In a robot arm's largest joints this housing holds the output bearing and the reducer's fixed gear ring in line. Depths are in mm behind the joint's output face.

- Crossed roller bearing 45 x 70 x 10, from 6 to 16; a cover flange clamps its outer ring at 6. That ring's bore is 57.8.
- Turning parts inside: 54 across down to 17.9, then a flexing cup 51.6 across.
- Gear ring 70 x 7.5, from 39.4 to 46.9, held by twelve M3 on a 62 circle from the motor side.
- A 70 mm pilot of the motor side enters from 46.9 to 48.9, where the next housing begins.
- Twelve M3 screws on a 76.5 circle run right through.
- A cover of 83.2 bore slides over, held by two M2 at depth 14, at 68° and 248° anticlockwise from one of those twelve screws, seen from the output.
- Peak torque 107 N m; grease inside.
- 80 a year.

Both 70 mm seats must share one axis, or the reducer runs rough. So I turn the housing from 6061-T6 bar and bore it from both ends. A second chucking alone would not keep the axis, so the first seat is clocked true within 0.01 mm before the second is bored. Aluminium is enough: 107 N m at the gear ring's screws is 107 / 0.031 / 12 = 290 N each.

The outside is 83 mm. That leaves a 6.5 mm wall, and the through holes of 3.4 mm run in its middle with 1.5 mm of metal on either side. The bearing's seat is 9.97 mm deep, so the ring stands 0.03 mm proud and the flange nips it. Behind it a lip of 61.5 mm bore touches only the outer ring.

From there the bore narrows to 54 mm, 1.2 mm clear of the cup all round. The thick metal there takes the twelve M3 threads, in holes 12.5 mm deep. The two M2 holes stop 4.6 mm in, short of the bearing's seat.

The model, in OpenSCAD:

```openscad
// L gear housing. z = 0 is the joint's output face and z points out of it, so depths behind that face are negative.

$fn = 96;
eps = 0.01;

CLEAR_M3 = 3.4;  // clearance hole
SLIP_FIT = 0.02;
NIP = 0.03;  // how much a clamp squeezes a bearing ring; its face is finished to the ring's measured width
BAND_SCREW_ANGLE = 68;
BAND_SCREW_Z = -14;
HEAD_H = 6;
CLAMP_T = 1.9;
SHIELD_T = 4;

// reducer
spline = 70;
spline_w = 7.5;
spline_pcd = 62;
spline_screws = 12;
teeth_d = 51;
cup_l = 29;

// output bearing
bearing_bore = 45;
bearing_w = 10;

mount_step = 30;

d = spline + 13;
pcd = spline + 6.5;
race_d = (bearing_bore + spline) / 2;
bearing_z = -HEAD_H - bearing_w;
cup_z = bearing_z - CLAMP_T;
gear_z = cup_z - cup_l;
split_z = gear_z - SHIELD_T / 2;

seat = gear_z + spline_w;
neck = teeth_d + 3;
bore = spline + SLIP_FIT;
ledge = bearing_z + NIP;

function toward(a, b, dist) = a + (b - a) / norm(b - a) * dist;

// Revolves a half section about Z. A corner: diameter, z, and its chamfer if it has one.
module turned(corners) {
    n = len(corners);
    points = [for (c = corners) [c[0] / 2, c[1]]];
    outline = [
        for (k = [0 : n - 1])
            each len(corners[k]) > 2
                ? [toward(points[k], points[(k + n - 1) % n], corners[k][2]),
                   toward(points[k], points[(k + 1) % n], corners[k][2])]
                : [points[k]]
    ];
    rotate_extrude($fn = 360) polygon(outline);
}

// Places on a bolt circle.
module circle_of(pcd, count, start = 0, z = 0) {
    for (k = [0 : count - 1])
        rotate([0, 0, start + 360 * k / count]) translate([pcd / 2, 0, z]) children();
}

// A hole that goes depth deep along -z.
module hole(d, depth) {
    translate([0, 0, -depth]) cylinder(d = d, h = depth + eps);
}

module mount_holes(z) {
    for (angle = [30 : mount_step : 359])
        if (angle != 180)
            rotate([0, 0, angle]) translate([pcd / 2, 0, z]) children();
}

module tie_holes(z) {
    circle_of(pcd, 2, 0, z) children();
}

module spline_holes(z = 0) {
    circle_of(spline_pcd, spline_screws, 0, z) children();
}

module band_screws(d) {
    circle_of(d, 2, BAND_SCREW_ANGLE, BAND_SCREW_Z) rotate([0, 90, 0]) children();
}

difference() {
    turned([
        [bore, -HEAD_H, 0.4],
        [d, -HEAD_H, 0.4],
        [d, split_z, 0.3],
        [bore, split_z, 0.4],
        [bore, seat],
        [neck, seat],
        [neck, cup_z - 1],
        [race_d + 4, cup_z - 1],
        [race_d + 4, ledge],
        [bore, ledge]
    ]);
    mount_holes(-HEAD_H) hole(CLEAR_M3, -HEAD_H - split_z + eps);
    tie_holes(-HEAD_H) hole(CLEAR_M3, -HEAD_H - split_z + eps);
    spline_holes(seat) rotate([180, 0, 0]) hole(3, 12.5);
    band_screws(d) hole(2, 4.6);
}
```
